- Closes the left side and rear corner of a robot's base, and holds the main switch and charging socket. Indoors; knocked by shoes and trolleys, otherwise unloaded. 50 a year.
- Datum: floor under the base's middle; x right, y forward, z up.
- Fixing: four blocks with M3 threads, outer faces at x -209.4; screws at y 112 and -100, z 44 and 183. It must come off sideways.
- Neighbours: front cover from y 130; flat rear panel up to x -110, outer face at y -250; deck top at z 199; chassis underside at z 26.
- Inside: a wheel hub reaches x -206 at y -15. A castor sweeps an 85 mm circle about (-135, -192).
- Switch: 19 mm barrel at y -105, z 145. Socket: 16 mm thread at y -105, z 108. Both are made for a 3 mm wall.
- Robot's width limit: x -225.

It comes off sideways, so I also form it sideways: ABS sheet over a tool that pulls along x. The rear wall gets 3° of draft for that. At 50 a year a forming tool is enough.

The wall is 3 mm, as switch and socket want. Its inner face at x -209.5 lies on the blocks with a 0.1 mm gap and passes the hub by 3.5 mm. The rear corner has a 100 mm radius, which clears the castor by about 2 mm at the lower edge.

Top and bottom edges roll in by 3.5 mm on an 18 mm radius, which stiffens the long free edges. Four countersunk M3 holes face outwards, so nothing above has to be moved. The joints to front cover and rear panel are 0.3 mm.

The model, in build123d:

```python
"""Left cover."""

import math
from collections import namedtuple
from functools import cache
from build123d import *

STEEL = 4.76
WALL = 3  # thermoformed covers
BOND = 0.1  # glue line
SEAM_GAP = 0.3  # between two covers
PITCH = {2: 0.4, 3: 0.5, 4: 0.7, 5: 0.8, 6: 1, 8: 1.25}  # ISO coarse threads
CLEAR = {3: 3.4, 4: 4.5, 5: 5.5, 6: 6.6, 8: 9}
SUNK_HEAD, SUNK = 2.24, 0.15  # ISO 10642: head over thread, and how far it lies under the face
LEAD_IN = 0.5
BASE_X, BASE_Y, BASE_CORNER = 212.5, 250, 100  # half width, half length
BASE_LOW, BASE_TOP = 25, 199
ROLL, ROLL_IN = 18, 3.5  # the covers' edges roll in on this radius, by this much
COVER_DRAFT = 3
COVER_SPLIT = 130  # y where the side covers meet the front cover
REAR_X = 110  # half width of the rear panel
COVER_BLOCK_Y = (112, -100)
FLANK_SCREW_UP = 13  # from a block's seat to the screw that holds the cover from outside
BLOCK_X = BASE_X - WALL - BOND
MAIN_SWITCH_AT, INLET_AT = (-105, 145), (-105, 108)  # y and z on the left cover
CHASSIS_LOW = 26
CHASSIS_TOP = CHASSIS_LOW + STEEL
DECK_LOW = 196
CALL_BARREL = 19  # barrel thread, major diameter
INLET_THREAD = 16  # thread, pitch 1 mm
X = Vector(1, 0, 0)
Z = Vector(0, 0, 1)
LOW = (Align.CENTER, Align.CENTER, Align.MIN)


def tan(angle):
    return math.tan(math.radians(angle))


Bore = namedtuple("Bore", "at along d depth kind", defaults=["plain"])  # kind: plain, reamed, sunk, spot (flat-bottomed), tapped or fine (through), blind (tapped) or dowel (blind, reamed)


def facing(at, way):
    """A place whose z axis points that way."""
    return Location(Plane(at, z_dir=way))


def span(x0, x1, y0, y1, z0, z1, mode=Mode.ADD):
    """A box between these faces, in the part that is being built."""
    with Locations(((x0 + x1) / 2, (y0 + y1) / 2, (z0 + z1) / 2)):
        Box(abs(x1 - x0), abs(y1 - y0), abs(z1 - z0), mode=mode)


def rod(at, way, d, length, mode=Mode.ADD):
    """A cylinder from a point, in the part that is being built."""
    with Locations(facing(at, way)):
        Cylinder(d / 2, length, align=LOW, mode=mode)


def pilot(thread):
    return round(thread - PITCH[thread] + 0.01, 1)


def sunk_head(d):
    """The head of the countersunk screw that a clearance hole takes."""
    return math.floor(d) * SUNK_HEAD


def drill(bores):
    """Drilled holes, in the part that is being built. Threads stand at their major diameter."""
    for at, way, d, depth, kind in bores:
        at, way = Vector(at), Vector(way)
        rod(at - way * 0.5, way, d, depth + 0.5, Mode.SUBTRACT)
        if kind == "blind":
            rod(at, way, pilot(d), depth + 3 * PITCH[d], Mode.SUBTRACT)
        if kind == "reamed":
            with Locations(facing(at, way), facing(at + way * (depth - 1), -way)):
                Cone(d / 2 + LEAD_IN, d / 2, LEAD_IN, align=LOW, mode=Mode.SUBTRACT)
        if kind == "dowel":
            with Locations(facing(at, way)):
                add(turned([(0, 0), (d + 2 * LEAD_IN, 0), (d, LEAD_IN), (d, depth), (0, depth + 0.3 * d)]), mode=Mode.SUBTRACT)
        if kind == "sunk":
            head = sunk_head(d)
            with Locations(facing(at, way)):
                add(turned([(0, -1), (head, -1), (head, SUNK), (0, SUNK + head / 2)]), mode=Mode.SUBTRACT)


def outline(points, radius=0, plane=Plane.XY):
    """A polygon with rounded corners."""
    with BuildSketch(plane) as sketch:
        area = sum(a[0] * b[1] - a[1] * b[0] for a, b in zip(points, [*points[1:], points[0]]))
        Polygon(*(points if area > 0 else points[::-1]), align=None)
        if radius:
            fillet(sketch.vertices(), radius)
    return sketch.sketch


def turned(profile):
    """A solid of revolution about z, from corners (diameter, z)."""
    with BuildPart() as part:
        revolve(outline([(d / 2, z) for d, z in profile], plane=Plane.XZ), Axis.Z)
    return part.part


def skirt(corners, rolled, low, high, inset):
    """A solid on that plan, inset from it, whose rolled corners are round and whose edges roll in towards low and high."""
    past = ROLL - math.sqrt(ROLL ** 2 - (ROLL - ROLL_IN) ** 2)
    with BuildPart() as form:
        with BuildSketch(Plane.XY.offset(low - past + inset)) as plan:
            Polygon(*corners, align=None)
            fillet([plan.vertices().sort_by_distance(corners[k])[0] for k in rolled], BASE_CORNER)
            if inset:
                offset(amount=-inset, kind=Kind.INTERSECTION)
        extrude(amount=high - low + 2 * past - 2 * inset)
        fillet(form.edges().group_by(Axis.Z)[0] + form.edges().group_by(Axis.Z)[-1], ROLL - inset)
    return form.part


def side_cover_form(inset):
    back = lambda x: (x, -BASE_Y + (x - REAR_X) * tan(COVER_DRAFT))
    return skirt([back(REAR_X - 40), back(BASE_X), (BASE_X, COVER_SPLIT + 30), (REAR_X - 40, COVER_SPLIT + 30)], [1], BASE_LOW, BASE_TOP, inset)


def side_blocks(side):
    """The blocks on chassis and deck that a side cover is screwed to: x points out, z away from the seat."""
    return [Location(Plane((side * BLOCK_X, y, z), X * side, up)) for y in COVER_BLOCK_Y for z, up in ((CHASSIS_TOP, Z), (DECK_LOW, -Z))]


def flank_screws(blocks, out):
    """The covers' screws go in from the sides, so that the base opens under the finished body."""
    return [block * facing((out, 0, FLANK_SCREW_UP), X) for block in blocks]


def cover_bores(blocks):
    return [Bore(at.position, -at.z_axis.direction, CLEAR[3], WALL + 1, "sunk") for at in flank_screws(blocks, WALL + BOND)]


@cache
def make_right_cover():
    with BuildPart() as cover:
        add(side_cover_form(0))
        span(REAR_X + SEAM_GAP, 300, -300, COVER_SPLIT - SEAM_GAP, BASE_LOW, BASE_TOP, Mode.INTERSECT)
        add(side_cover_form(WALL), mode=Mode.SUBTRACT)
        drill(cover_bores(side_blocks(1)))
    return cover.part


def left_cover_bores():
    return [Bore((-BASE_X, *at), X, d, WALL + 1) for at, d in ((MAIN_SWITCH_AT, CALL_BARREL + 0.5), (INLET_AT, INLET_THREAD + 0.5))]


with BuildPart() as cover:
    mirror(make_right_cover(), Plane.YZ)
    drill(left_cover_bores())

result = cover.part
```
